Design a guard for a toothed belt between a servo and a ball screw. It keeps fingers, leads and chips out. Datum: the screw's axis, on the bracket's flat face; x runs toward the motor.
- Large pulley at x = 0: 67.1 mm over its flanges. Small pulley at x = 73.3 mm, and up to 1 mm further once the belt is tight. The pulleys have 40 and 20 teeth of 5 mm pitch, and the belt's back runs at 33 mm radius on the large one.
- The screw's end stands 32.4 mm off the face.
- Four M5 lock nuts, 8 mm across flats, stand 24.75 mm to each side of the motor's axis in x and y.
- Bracket: 64 mm wide, ends at x = 107.3 mm.
- A mounting plate lies 38 mm from the screw's axis, at x = -38.
- Fixing: M4 threads, 10 mm deep, at x = 43, y = ±11.
- 20 a year.

Twenty a year would never repay a mould, so the guard is sintered from PA12 powder, with 2 mm walls.

Round the large pulley its outside radius is 37 mm. That stays 1 mm off the mounting plate and leaves 2 mm to the belt's back. From there the flanks run parallel to the belt, at 12.5° to the centre line, until they meet a square end. The end has to be square and as wide as the bracket, because the lock nuts reach 29.4 mm from the centre line and the inside is 30 mm.

It is 37 mm high, so its roof clears the screw's end by 2.6 mm. Two 9 mm posts inside the belt's loop carry M4 x 45 screws. They stop the roof from being squeezed and leave the outline free of ears.

To keep chips out, the guard needs help from the bracket. Round the large pulley its inside reaches 35 mm from the centre line and the bare bracket only 32 mm, which leaves a slit on each side, up to 3 mm wide and 31 mm long. A lip on the guard would not pass the pulley's flanges, so the bracket's designer is asked for a strip of closed-cell NBR foam on each side, 5 mm thick, 10 mm wide and 40 mm long, glued on from x = -18 to x = 22. It reaches 37 mm from the centre line, as far as the guard's outside, and stands 1 mm proud of the bracket's face, so that the guard's rim squeezes it. Until both strips are on, the guard doesn't keep chips out.

The model, in build123d:

```python
"""Belt guard."""

import math
from build123d import *

BELT_PLATE_W = 64
BELT_TAKE_UP = 2
BELT_PITCH = 5
SMALL_TEETH = 20
LARGE_TEETH = 40
SCREW_H = 38
SCREW_CENTRES = 73.26  # a belt of 60 teeth
GUARD_H = 37
GUARD_SCREWS = [(43, -11), (43, 11)]
CLEARANCE = {3: 3.4, 4: 4.5, 5: 5.5, 6: 6.6, 8: 9}
LOW = (Align.CENTER, Align.CENTER, Align.MIN)

top = SCREW_CENTRES + BELT_TAKE_UP + BELT_PLATE_W / 2
lean = math.asin((LARGE_TEETH - SMALL_TEETH) * BELT_PITCH / (2 * math.pi * SCREW_CENTRES))
with BuildPart() as guard:
    for inset, height, mode in ((0, GUARD_H, Mode.ADD), (2, GUARD_H - 2, Mode.SUBTRACT)):
        r = SCREW_H - 1 - inset
        flank = [(x, (r - x * math.sin(lean)) / math.cos(lean)) for x in (SCREW_CENTRES, r * math.sin(lean))]
        with BuildSketch():
            Circle(r)
            Polygon(*flank, *[(x, -y) for x, y in flank[::-1]], align=None)  # the flanks leave the round parallel to the belt
            with Locations((top / 2, 0)):
                RectangleRounded(top - 2 * inset, BELT_PLATE_W - 2 * inset, 5 - inset)
        extrude(amount=height, mode=mode)
    with Locations(*GUARD_SCREWS):
        Cylinder(4.5, GUARD_H, align=LOW)
        Hole(CLEARANCE[4] / 2)

result = guard.part
```
